This cover shuts the battery bay of a hand-held electronic pipette, and the palm closes round it. It must also keep the pack from lifting more than 0.2 mm.

Heights are from the bay's floor, lengths from the opening's lower end.

- Opening: 106 mm long; its side ledges lie 5 mm below the floor, which is 26.4 mm wide, and meet the ends in a 9 mm radius.
- Pack: 91 x 21.2 x 10.7 mm, lying on the floor from 3.5 to 94.5 mm.
- Upper end: a slot in the housing, 8.6 mm wide, with its roof at 10.6 mm.
- Lower end: a pocket 17 mm wide, down to the floor. A lip overhangs it, underside at 6.9 mm, edge 4 mm beyond the opening. Above the lip, from 8.5 mm up, the housing is notched open for a finger.
- Skin: continues the housing's, 32 to 34 mm wide at the ledges, crown at 12.5 to 14 mm.

Users open it rarely and without tools. It is wiped with 70% ethanol at 15 to 40 °C. We need 10,000 a year.

The cover must open without tools, hold the pack down and give the palm a grip. It is injection moulded in PC-ABS with a 1.6 mm wall, so that skin, tongue and catch are one piece.

The tongue, 7.8 mm wide and 1.2 mm thick, goes into the upper slot first. The lower end then swings shut on a sprung catch. The catch is folded into a U, which fits about 18 mm of spring into a pocket 10 mm deep. Its barb reaches about 0.75 mm under the lip. Once shut, the catch stands free of the lip's edge, so ethanol finds no lasting strain there to crack.

Two cross ribs end 10.7 mm above the floor, where they just touch the pack. The cover itself can rise 0.1 mm at the tongue and 0.15 mm at the barb, so the pack can lift 0.11 mm at the upper rib and 0.14 mm at the lower, within the 0.2 mm allowed. Ribs that ended 0.15 mm above the pack would let it lift 0.26 and 0.29 mm. A gap of 0.2 mm runs round the edge, so the cover needs no fitting. Fifteen grooves across the grip are 0.4 mm deep and leave 1.2 mm of wall.

The part in build123d (millimetres):

```python
"""Grip cover. The bay's floor is at z = 15 and the opening's lower end at x = -9; the upper end lies toward -x."""

from functools import cache
from math import hypot, radians, tan
from build123d import *

DRAFT, LEAST_DRAFT, WALL, SEAM_GAP = 1, 0.6, 1.6, 0.2
SHUT_OFF = 3  # the lean of edges along which the two halves of a mould shut on each other
LENGTH, BACK, SEAM = 202, -19, -0.5
HALF_WIDTHS = [(-220, 18), (-145, 18), (-116, 16.6), (-104, 16.4), (-86, 18), (-55, 17.4), (20, 17.4)]
CROWNS = [(-220, 44), (-138, 50), (-128, 43), (-121, 27.2), (-104, 28.1), (-83, 29), (-55, 28.2), (20, 28.2)]
STATIONS = [*range(-206, -140, 13), *range(-134, -110, 5), *range(-107, -70, 8), *range(-64, 10, 14)]
FRONT_ARCH = [(1, 0), (0.92, 0.85), (0.92, 1), (0.85, 1.06)]  # poles of half a section, in half widths and heights
REAR_ARCH = [(1, 0), (0.98, 0.85), (1.04, 0.92), (0.7, 1.115)]
HEAD = Pos(-160, 0, 30) * Rot(0, -11, 0)  # the display face
HEAD_LEAN = 5
FOOT = 2
COVER_FROM, COVER_TO, COVER_LOW, COVER_R = -115, -9, 10, 9
GROOVES, GROOVE_X, GROOVE_PITCH, GROOVE, GROOVE_LOW = 15, -21.6, 4.4, (0.45, 0.4), 15
NOTCH_X = -5
NOTCH_Z = 23.5
CATCH_Y = 7.8
BARB = 0.8
DECK_Y = 13.2
BAY_Z = 15
PACK, PACK_X = (91, 21.2, 10.7), -58  # 2 x 2 of the largest cells IEC HR03, with tabs and sleeve
FLANGE_D = 24


def block(xs, ys, z0, z1, draft=DRAFT):
    """A block that has the given plan at z0 and narrows toward z1."""
    lean = abs(z1 - z0) * tan(radians(draft))
    rims = [Wire.make_polygon([(xs[0] + d, ys[0] + d, z), (xs[1] - d, ys[0] + d, z), (xs[1] - d, ys[1] - d, z), (xs[0] + d, ys[1] - d, z)]) for z, d in ((z0, 0), (z1, lean))]
    return Solid.make_loft(rims, ruled=True)


def outline(corners):
    """A face through corners (x, y) or (x, y, radius)."""
    face = Face(Wire.make_polygon([c[:2] for c in corners]))
    for x, y, radius in (c for c in corners if len(c) == 3):
        face = face.fillet_2d(radius, [face.vertices().sort_by_distance((x, y, 0))[0]])
    return face


def across(corners, half=40):
    """A side view (x, z), drawn out to both sides."""
    return Solid.extrude(Plane.XZ.offset(half) * outline(corners), (0, 2 * half, 0))


def arch(x, half, high, poles, z=0):
    return Edge.make_bezier(*[(x, u * half, z + v * high) for u, v in poles + [(-u, v) for u, v in poles[::-1]]])


def faired(rows, x, reach=5):
    """The size at x on straight lines between rows, with the corners faired over reach."""
    straight = lambda s: next(a + (b - a) * (s - p) / (q - p) for (p, a), (q, b) in zip(rows, rows[1:]) if s <= q)
    return sum(straight(x + reach * k / 10) for k in range(-10, 11)) / 21


def foot_face(inset=WALL):
    """The foot's end in side view: square outside, drafted inside."""
    return [(-inset / WALL * (FOOT + (z - FLANGE_D / 2 - 2) * tan(radians(LEAST_DRAFT))), z) for z in (-60, 60)]


@cache
def hull(inset=0.0):
    """The whole body, inset below its skin."""
    sections = []
    for x in STATIONS:
        half, slope = faired(HALF_WIDTHS, x, 8) - inset, (faired(CROWNS, x + 1) - faired(CROWNS, x - 1)) / 2
        sections.append(Wire([arch(x, half, faired(CROWNS, x) - inset * hypot(1, slope), FRONT_ARCH), arch(x, half, BACK + inset, REAR_ARCH)]))
    end = [(inset - LENGTH + abs(z) * tan(radians(lean)), SEAM + z) for z, lean in ((60, HEAD_LEAN), (0, 0), (-60, DRAFT))]
    with BuildPart() as body:
        add(Solid.make_loft(sections))
        add(across([*foot_face(inset), *end]), mode=Mode.INTERSECT)
        split(bisect_by=Plane(HEAD).offset(-inset), keep=Keep.BOTTOM)
    return body.part.solid()


def cover_side(grow=0.0):
    """All that lies within the cover's edge."""
    a, b, low = COVER_FROM - grow, COVER_TO + grow, COVER_LOW - grow
    return across([(a - 0.7, 50), (a, low, COVER_R + grow), (b, low, COVER_R + grow), (b + 0.7, 50)])


def catch_width():
    return block((COVER_TO - 5, 5), (-CATCH_Y, CATCH_Y), BAY_Z, 60, -SHUT_OFF)


def pack_room():
    half, high = PACK[1] / 2 + 0.2, PACK[2]  # no gap above the pack, as the cover itself can rise up to 0.15
    return Solid.extrude(Plane.YZ.offset(-PACK[0] / 2) * outline([(half + 0.2, 0), (half, high, 5), (-half, high, 5), (-half - 0.2, 0)]), (PACK[0], 0, 0))


edge = COVER_TO
with BuildPart() as cover:
    # Ribs that hold the pack down and straddle the bay
    for x in (-85, -29):
        add(block((x - 0.6, x + 0.6), (-18, 18), 30, COVER_LOW + 1, 0.5))
    add(block((-100, -20), (-DECK_Y - 0.2, DECK_Y + 0.2), BAY_Z + 0.3, 0, -DRAFT), mode=Mode.SUBTRACT)
    add(Pos(PACK_X, 0, BAY_Z) * pack_room(), mode=Mode.SUBTRACT)
    # Roots of the tongue and of the catch
    add(block((COVER_FROM - 1, COVER_FROM + 1.6), (-4.2, 4.2), 30, 24.3))
    add(block((edge - 1.1, edge + 1), (-20, 20), 25, 30, 0) & catch_width())
    add(cover_side(-SEAM_GAP), mode=Mode.INTERSECT)
    add(hull(WALL / 2), mode=Mode.INTERSECT)
    add((hull() & cover_side(-SEAM_GAP)) - hull(WALL))
    add(block((COVER_FROM - 1.6, COVER_FROM + 1), (-3.9, 3.9), 24.3, 25.5, 0))
    # U-shaped spring catch with its barb
    hook, arm = NOTCH_Z - WALL - 0.15, NOTCH_X - 0.3
    add(across([(edge - 1.1, 25), (edge - 0.95, 15.4, 2.1), (arm - 0.2, 15.4, 2.1), (arm - 0.1, hook - 2), (NOTCH_X + BARB, hook - 0.4), (NOTCH_X + BARB, hook), (arm, hook),
                (arm - 0.1, 26.3, 0.5), (arm - 1.2, 26.3, 0.5), (arm - 1.3, 16.5, 1), (edge + 0.2, 16.5, 1), (edge + 0.1, 25)]) & catch_width())
    slices = [block((x - GROOVE[0] / 2, x + GROOVE[0] / 2), (-20, 20), GROOVE_LOW, 35, -LEAST_DRAFT) for x in (GROOVE_X - k * GROOVE_PITCH for k in range(GROOVES))]
    add(Part(slices) - hull(GROOVE[1]), mode=Mode.SUBTRACT)

result = cover.part
```
